A battery hatch in an aircraft's curved nose needs something to rest on and be screwed to along its front edge.

- Datum: the hatch's front edge on the centreline, y aft.
- Fixed skin lies ahead of the edge and the hatch behind it. Both are 2 mm polycarbonate and flush, with a 1.2 mm seam between them.
- Their inside is an arch: from the centreline to 120 mm out it falls by about 40 mm, and it rises toward the rear.
- Rubber strips under the hatch's side edges start 120 mm from the centreline.
- The hatch has two screw holes at x = ±80, y = 9, for 3.5 x 9.5 mm tapping screws, square to the surface.
- Suction on the hatch pulls about 20 N on each screw.
- The hatch comes off often. Batteries lie below, so neither water nor swarf may get through at the screws.
- 40 a year.

The top face has to match a surface that curves both ways, or the hatch will rock and the screws will pull it out of shape. Printing in PA12 gives that face directly. A bent metal strip would need fitting by hand.

The seat is a curved bar 36 mm wide, half of it on each side of the hatch's edge. The front half is glued under the fixed skin, with 0.1 mm left for the glue, and the rear half carries the hatch. It ends just short of 120 mm from the centreline, against the side strips.

It is 12 mm thick. Through the 2 mm hatch, a 9.5 mm screw bites about 7 mm into the nylon, plenty for 20 N. The 2.7 mm pilot holes stop about 2 mm short of the underside, so water and swarf stay out of the battery space.

CAD program (CadQuery, mm):

```python
"""Front hatch seat.

Drawn in the frame of the aircraft's body, y aft and z up: the brief's datum, the hatch's front edge on the centreline, lies at y = -985, with the hatch's underside there at about z = 86.
"""

import math
import cadquery as cq

AFT = cq.Vector(0, 1, 0)
SIDES = (1, -1)


def spread(a, b, steps):
    return [a + (b - a) * k / steps for k in range(steps + 1)]


BOND = 0.1  # glue line on a face
TAPPING_PILOT = 2.7
SKIN = 2
NOSE_TIP_Y, NOSE_Y, FIREWALL_Y, ROOT_X, JOINT_X = -1180, -1093, 770, 335, 1070
DROOP_Y, DROOP = -500, 46  # the parting falls toward the nose
CHINE = [(NOSE_Y, 117), (-1000, 148), (-880, 181), (-720, 219), (-570, 252), (-420, 281), (-260, 304), (-110, 321), (-33, ROOT_X), (20, 358), (60, 388)]  # y, half width
HULL = [  # y, half width, height above and depth below the parting
    (NOSE_Y, 117, 74, 69), (-1000, 148, 103, 85), (-880, 181, 138, 98), (-720, 219, 181, 109), (-570, 252, 214, 113),
    (-420, 281, 241, 114), (-260, 304, 264, 111), (-110, 316, 280, 106), (80, 300, 294, 95), (250, 256, 299, 83),
    (420, 197, 296, 68), (600, 134, 282, 51), (FIREWALL_Y, 82, 265, 34), (900, 66, 256, 22), (1040, 64, 250, 14)]
CENTRE_WING = [  # x, leading edge, trailing edge, height above and depth below the parting
    (0, None, 900, 24, 10), (130, None, 897, 34, 16), (240, None, 936, 50, 23), (ROOT_X, -33, 1018, 58, 26),
    (367, 33, 1046, 59, 27), (420, 84, 1068, 59, 27), (490, 116, 1028, 59, 27), (580, 132, 936, 58, 26),
    (700, 134, 830, 57, 25), (820, 119, 744, 56, 24), (945, 84, 666, 55, 23), (JOINT_X, 32, 596, 54, 22)]
BLEND = 0.3  # how far the back flows into the wing
HULL_ZONE = (NOSE_Y, -610, 4)  # from, to, steps
HATCH_X = 124
HATCH_SEAT_T = 12
HATCH_SEAT = (-1003, -967)
BATTERY_HATCH_SCREWS = [(hand * 80, -976) for hand in SIDES]
STRIP_LAP = 4


def interval(values, t):
    """The index of the last of the rising values that is not above t."""
    return sum(value <= t for value in values) - 1


def curve(rows, t, k):
    """Column k of a table at t in its first column, on a smooth curve through the rows."""
    ts = [row[0] for row in rows]
    i, t = min(max(interval(ts, t), 0), len(rows) - 2), min(max(t, ts[0]), ts[-1])

    def rate(j):
        return (rows[j + 1][k] - rows[j][k]) / (ts[j + 1] - ts[j])

    def slope(j):
        if j in (0, len(rows) - 1):
            return rate(min(j, len(rows) - 2))
        before, after = ts[j] - ts[j - 1], ts[j + 1] - ts[j]
        return (rate(j - 1) * after + rate(j) * before) / (before + after)

    h = ts[i + 1] - ts[i]
    u = (t - ts[i]) / h
    return (1 + 2 * u) * (1 - u) ** 2 * rows[i][k] + u * (1 - u) ** 2 * h * slope(i) + u * u * (3 - 2 * u) * rows[i + 1][k] + u * u * (u - 1) * h * slope(i + 1)


def spline(points):
    return cq.Edge.makeSpline(points, parameters=list(range(len(points))))


def foil(u):
    """The NACA four-digit thickness, 1 at its deepest."""
    return 10 * (0.2969 * math.sqrt(u) - 0.126 * u - 0.3516 * u ** 2 + 0.2843 * u ** 3 - 0.1036 * u ** 4)


def parting(y):
    return -DROOP * (max(DROOP_Y - y, 0) / (DROOP_Y - NOSE_TIP_Y)) ** 2


def height(x, y, lead):
    """How far the skin stands from the parting: the hull's arch and the wing's section, blended."""
    u = max(y - lead, 0) / (curve(CENTRE_WING, x, 2) - lead)
    wing = curve(CENTRE_WING, x, 3) * foil(u)
    arch_left = 1 - (x / curve(HULL, y, 1)) ** 2
    blend = BLEND * (wing / 50) ** 2 * (1 - x / JOINT_X)
    hull = curve(HULL, y, 2)
    return math.sqrt(wing ** 2 + hull ** 2 * (arch_left + math.hypot(arch_left, blend)) / 2)


LEADING = [(0, NOSE_TIP_Y), *((curve(CHINE, y, 1), y) for y in spread(CHINE[0][0], CHINE[-1][0], 115))]


def arch(y):
    """The hull's section at y, in points evenly spaced along it."""
    half = curve(CHINE, y, 1)
    xs = [half * math.sin(a) for a in spread(0, math.pi / 2, 200)]
    fine = [cq.Vector(x, y, parting(y) + (height(x, y, curve(LEADING, x, 1)) if x < half else 0)) for x in xs]
    run = [0]
    for a, b in zip(fine, fine[1:]):
        run.append(run[-1] + (b - a).Length)
    points = []
    for s in spread(0, run[-1], 20)[:-1]:
        i = interval(run, s)
        points.append(fine[i] + (fine[i + 1] - fine[i]) * ((s - run[i]) / (run[i + 1] - run[i])))
    points.append(fine[-1])
    return [cq.Vector(-p.x, p.y, p.z) for p in points[:0:-1]] + points


def stood_off(line, neighbour, wall):
    """A section moved outward in its own plane, so that the skin is `wall` thick.
    The hull's rims keep the stub of the flange that they are trimmed from."""
    points = []
    for k, point in enumerate(line):
        along = line[min(k + 1, len(line) - 1)] - line[max(k - 1, 0)]
        flat = AFT.cross(along).normalized() * -1
        step = neighbour[k] - point
        shift = flat * math.hypot(1, step.dot(flat) / step.dot(AFT))
        if k in (0, len(line) - 1):
            shift = cq.Vector(shift.x / (1 + abs(flat.z)), 0, 1)
        points.append(point + shift * wall)
    return points


def hull_lines(wall):
    return [stood_off(arch(y), arch(y + 1), wall) for y in spread(*HULL_ZONE)]


def hull_shell(inner=0, outer=SKIN, flanged=False):
    def rim(a, b):
        if not flanged:
            return [cq.Edge.makeLine(a, b)]
        corner = cq.Vector(b.x, b.y, a.z)
        return [cq.Edge.makeLine(a, corner), cq.Edge.makeLine(corner, b)]

    return cq.Solid.makeLoft([
        cq.Wire.assembleEdges([spline(a), *rim(a[-1], b[-1]), spline(b), *rim(a[0], b[0])])
        for a, b in zip(hull_lines(inner), hull_lines(outer))
    ])


HULL_SKIN = hull_shell(flanged=True)


def body_inside(x, y):
    """The point of the body's inside above (x, y), and the normal there, pointing out."""
    upright = cq.Edge.makeLine(cq.Vector(x, y, 0), cq.Vector(x, y, 400))
    vertex = min(upright.intersect(HULL_SKIN).Vertices(), key=lambda v: v.Z)
    face = min(HULL_SKIN.Faces(), key=lambda f: f.distance(vertex))
    point = cq.Vector(x, y, vertex.Z)
    normal = face.normalAt(point).normalized()
    return point, normal * math.copysign(1, normal.z)


def on_skin(x, y):
    """A plane on the outside of the body, its z pointing out."""
    point, normal = body_inside(x, y)
    return cq.Plane(origin=point + normal * (SKIN + 0.05), normal=normal)


seat_block = (
    cq.Workplane("XY")
    .box(2 * (HATCH_X - STRIP_LAP - BOND), HATCH_SEAT[1] - HATCH_SEAT[0], 400, centered=(True, False, False))
    .translate((0, HATCH_SEAT[0], 0))
)
result = cq.Workplane(obj=hull_shell(-HATCH_SEAT_T, -BOND)).intersect(seat_block)
for x, y in BATTERY_HATCH_SCREWS:
    result = result.cut(cq.Workplane(on_skin(x, y)).circle(TAPPING_PILOT / 2).extrude(-12))
```
